This conductor takes one phase, 600 A continuous, from a busway contact to the fixed jaw of a switch. It stays live when the switch is off. The enclosure is indoors, at 40 °C outside.

Datum: the contact's axis, on the plane where its feet meet the conductor; x toward the jaw, z away from the busway.
- Contact: two feet 50 mm wide, under the conductor, with four 6 mm rivets at x ±23, y ±12.
- Insulating posts below, with 6.3 mm screws at x ±48.
- Jaw foot: 50 mm wide, underside at z 43, with M12 bolts at x 500 and 540.
- Between them, earthed steel lies at z -18.5, and a switch base hangs down to z 15.5 as far as x 443.
- Room: x -70 to 600, and 90 mm wide.

Keep to 2.5 A/mm² where the full current flows. Each unit has one of this length; we build 500 a year.

The route is a flat run under the switch base, then a step up to the jaw. A bar of ETP copper, 50 x 6 mm, carries 600 / 300 = 2 A/mm². At the screw hole beside the contact, 43 mm of width is left and the full current passes: 600 / 258 = 2.3 A/mm², still within the limit.

It is laser cut and bent twice, with 8 mm inside radii, more than the thickness, so that the copper does not crack. The flat run passes 9.5 mm below the switch base. The riser's near face stands at x 460, 17 mm beyond the base, and lifts the end by 37 mm so that its upper face meets the jaw's foot at z 43.

The end lap has two 13.5 mm holes, 40 mm apart and 20 mm from the end, and lies flat under both bolts.

The joints are masked and stay bare copper. Between them the strap has an epoxy coat, since it stays live close to earthed steel.

The model, in OpenSCAD:

```openscad
// Long strap. From a stab, under the switch, and up to the foot of the jaw.

$fn = 96;

SADDLE_X = 15;
CLEAR_6 = 7;
STAB_PITCH = 60;
COPPER = 6;
COPPER_R = 8;
BAR_W = 50;
DECK_Z = 105;
STRAP_Z = 62;
RISER_X = 418;
LAP_XS = [455, 495];
LAP_END = 515;  // lap: bar end 50
STRAP_SCREW = 48;
STAB_RIVETS = [for (i = [-1, 1], k = [-1, 1]) [i * 23, k * 12]];
eps = 0.01;

pole = 0;

x = SADDLE_X + (pole - 1) * STAB_PITCH;
low = COPPER / 2;
high = DECK_Z - STRAP_Z - COPPER / 2;

function unit(v) = v / norm(v);
function left(v) = [-v.y, v.x];

// Points round a square bend at p, from direction u to v, at offset o to the left.
function bend(p, u, v, r, o) =
    let (c = p + r * (v - u), s = u.x * v.y - u.y * v.x, n = $fn / 4)
    [for (i = [0 : n]) let (a = 90 * i / n)
        c + (r - s * o) * (sin(a) * u - cos(a) * v)];

// One side of a centre line with square bends, at offset o to its left.
function side(points, r, o) =
    let (
        n = len(points),
        d = [for (i = [0 : n - 2]) unit(points[i + 1] - points[i])]
    )
    concat(
        [points[0] + o * left(d[0])],
        [for (i = [1 : n - 2]) each bend(points[i], d[i - 1], d[i], r, o)],
        [points[n - 1] + o * left(d[n - 2])]
    );

// A strip, bent along a centre line in the XZ plane.
module bent(points, t, r, width) {
    upper = side(points, r + t / 2, t / 2);
    lower = side(points, r + t / 2, -t / 2);
    rotate([90, 0, 0])
        linear_extrude(width, center = true)
            polygon(concat(lower, [for (i = [len(upper) - 1 : -1 : 0]) upper[i]]));
}

module drill(d, points, top, depth) {
    for (p = points)
        translate([p.x, p.y, top - depth - eps])
            cylinder(d = d, h = depth + 2 * eps);
}

module strap() {
    difference() {
        bent([[-STRAP_SCREW - 12, low], [RISER_X - x, low], [RISER_X - x, high], [LAP_END - x, high]],
             COPPER, COPPER_R, BAR_W);
        drill(6.2, STAB_RIVETS, COPPER, COPPER);
        drill(CLEAR_6, [[-STRAP_SCREW, 0], [STRAP_SCREW, 0]], COPPER, COPPER);
        drill(13.5, [for (lap = LAP_XS) [lap - x, 0]], high + low, COPPER);
    }
}

strap();
```
